A right-angle reducer hangs on the shaft that it drives. Something must keep its housing from turning, yet let it follow the shaft's small run-out.

Datum: the shaft axis, at the reducer's side face. That face has four M8 threads on a 62 mm circle, at 45° to the horizontal, and a 38 mm hub that stands 2 mm proud and turns. An M10 stud rises from the chassis floor, 160 mm to the side of the axis and 22.5 mm out from the face. The floor lies 55 mm below the axis. Two polyurethane buffers, 25 mm in diameter and 10 mm high, sit on the stud, one on either side of whatever you put between them.

Peak torque is 260 N·m, either way. A rib stands 39 mm out from the face, and the deck is 45 mm above the axis. Dry, inside covers. 200 a year.

At 160 mm the stud sees 260 / 0.16 = 1.6 kN. The arm has to reach sideways and then turn a foot out between the buffers, so one fold in 5 mm plate does it: laser-cut steel, zinc-plated.

The foot's underside lies 45 mm below the axis, on top of the 10 mm lower buffer. The foot is 50 mm wide and 36 mm deep, inside the 39 mm to the rib. The load acts 20 mm from the middle of the upright wall, which bends it to 1,625 × 20 / 208 = 156 MPa. S235 would stand that.

The same 20 mm also twists the wall on its way to the head. Beside the foot the wall is only 35 mm high, so the twist gives 1,625 × 20 / (0.30 × 35 × 5²) = 124 MPa of shear, and the load's own shear adds 1.5 × 1,625 / (35 × 5) = 14 MPa. Together that is equivalent to 138 × √3 = 239 MPa, and S235 yields at 235. In mild steel the arm would have no margin at peak torque, so the plate is S355MC, which leaves a factor of 355 / 239 = 1.5 and takes the same fold.

The head is 66 mm high with a 40 mm hole, 1 mm clear of the turning hub all round. From there the plate tapers to 32 mm at the tip.

An 18 × 13 mm slot clears the M10 stud all round, so only the buffers touch the foot and the reducer can float.

CAD program (FreeCAD, mm):

```python
"""Torque arm, folded from S355MC plate: S235 would yield where the foot twists the wall."""

import FreeCAD as App
import Part
from FreeCAD import Vector
from math import cos, radians, sin

REDUCER_HUB = 38
REDUCER_CIRCLE = 62
TORQUE_T, TORQUE_HEAD, TORQUE_DROP, TORQUE_REACH, TORQUE_FOOT, TORQUE_STUD_Y = 5, 33, 45, 160, (50, 36), 22.5
CLEARANCE = {3: 3.4, 4: 4.5, 5: 5.5, 6: 6.6, 8: 9, 10: 11}


def polar(radius, angle):
    return radius * cos(radians(angle)), radius * sin(radians(angle))


def circle_of(diameter, count, first=0):
    return [polar(diameter / 2, first + 360 * k / count) for k in range(count)]


def folded(path, thickness, radius):
    """The section of a sheet whose outer face follows the corners of path, down and then along +y; radius is the inner one."""
    (y0, top), (_, bottom), (y1, _) = path
    outer = radius + thickness
    yc, zc = y0 + outer, bottom + outer

    def bend(r, angle):
        dy, dz = polar(r, angle)
        return Vector(0, yc + dy, zc + dz)

    a, b = Vector(0, y0, top), Vector(0, y0, zc)
    c, d = Vector(0, yc, bottom), Vector(0, y1, bottom)
    e, f = Vector(0, y1, bottom + thickness), Vector(0, yc, bottom + thickness)
    g, h = Vector(0, y0 + thickness, zc), Vector(0, y0 + thickness, top)
    section = [
        Part.LineSegment(a, b),
        Part.Arc(b, bend(outer, 225), c),
        Part.LineSegment(c, d),
        Part.LineSegment(d, e),
        Part.LineSegment(e, f),
        Part.Arc(f, bend(radius, 225), g),
        Part.LineSegment(g, h),
        Part.LineSegment(h, a),
    ]
    return Part.Face(Part.Wire([s.toShape() for s in section]))


REDUCER_SCREWS = circle_of(REDUCER_CIRCLE, 4, 45)
TORQUE_PATH = [(0, TORQUE_HEAD), (0, -TORQUE_DROP), (TORQUE_FOOT[1], -TORQUE_DROP)]
TORQUE_TIP, TORQUE_HEEL = (s * TORQUE_FOOT[0] / 2 - TORQUE_REACH for s in (-1, 1))
TORQUE_SLOT = (18, 13)


def torque_arm_side():
    """Its outline seen along the shaft."""
    head = TORQUE_HEAD
    depth = TORQUE_FOOT[1]
    along = Vector(0, 1, 0)
    points = [(head, -head), (head, head), (-head, head), (TORQUE_TIP, 20 - head), (TORQUE_TIP, -TORQUE_DROP), (TORQUE_HEEL, -TORQUE_DROP), (TORQUE_HEEL, -head)]
    outline = Part.makePolygon([Vector(x, 0, z) for x, z in points + points[:1]])
    prism = Part.Face(outline).extrude(along * depth)
    corners = [
        e for e in prism.Edges
        if e.BoundBox.YLength > depth / 2 and (e.CenterOfMass.z > 1 - head or e.CenterOfMass.x > 0)
    ]
    prism = prism.makeFillet(10, corners)
    holes = [Part.makeCylinder(REDUCER_HUB / 2 + 1, depth, Vector(0, 0, 0), along)]
    for x, z in REDUCER_SCREWS:
        holes.append(Part.makeCylinder(CLEARANCE[8] / 2, depth, Vector(x, 0, z), along))
    return prism.cut(holes)


def slot(length, width, height, centre):
    r = width / 2
    s = length / 2 - r
    a, b = Vector(-s, -r, 0), Vector(s, -r, 0)
    c, d = Vector(s, r, 0), Vector(-s, r, 0)
    outline = [
        Part.LineSegment(a, b),
        Part.Arc(b, Vector(s + r, 0, 0), c),
        Part.LineSegment(c, d),
        Part.Arc(d, Vector(-s - r, 0, 0), a),
    ]
    face = Part.Face(Part.Wire([g.toShape() for g in outline]))
    return face.extrude(Vector(0, 0, height)).translated(centre)


def make_torque_arm():
    """The reducer hangs on the shaft that it drives, and only this arm, between two buffers, keeps it from turning. Its origin is on the reducer's face."""
    side = torque_arm_side()
    section = folded(TORQUE_PATH, TORQUE_T, TORQUE_T).translated(Vector(TORQUE_TIP, 0, 0))
    arm = section.extrude(Vector(-2 * TORQUE_TIP, 0, 0)).common(side)
    arm = arm.cut(slot(*TORQUE_SLOT, TORQUE_T, Vector(-TORQUE_REACH, TORQUE_STUD_Y, -TORQUE_DROP)))
    return arm.removeSplitter()


result = make_torque_arm()
Part.show(result)
```
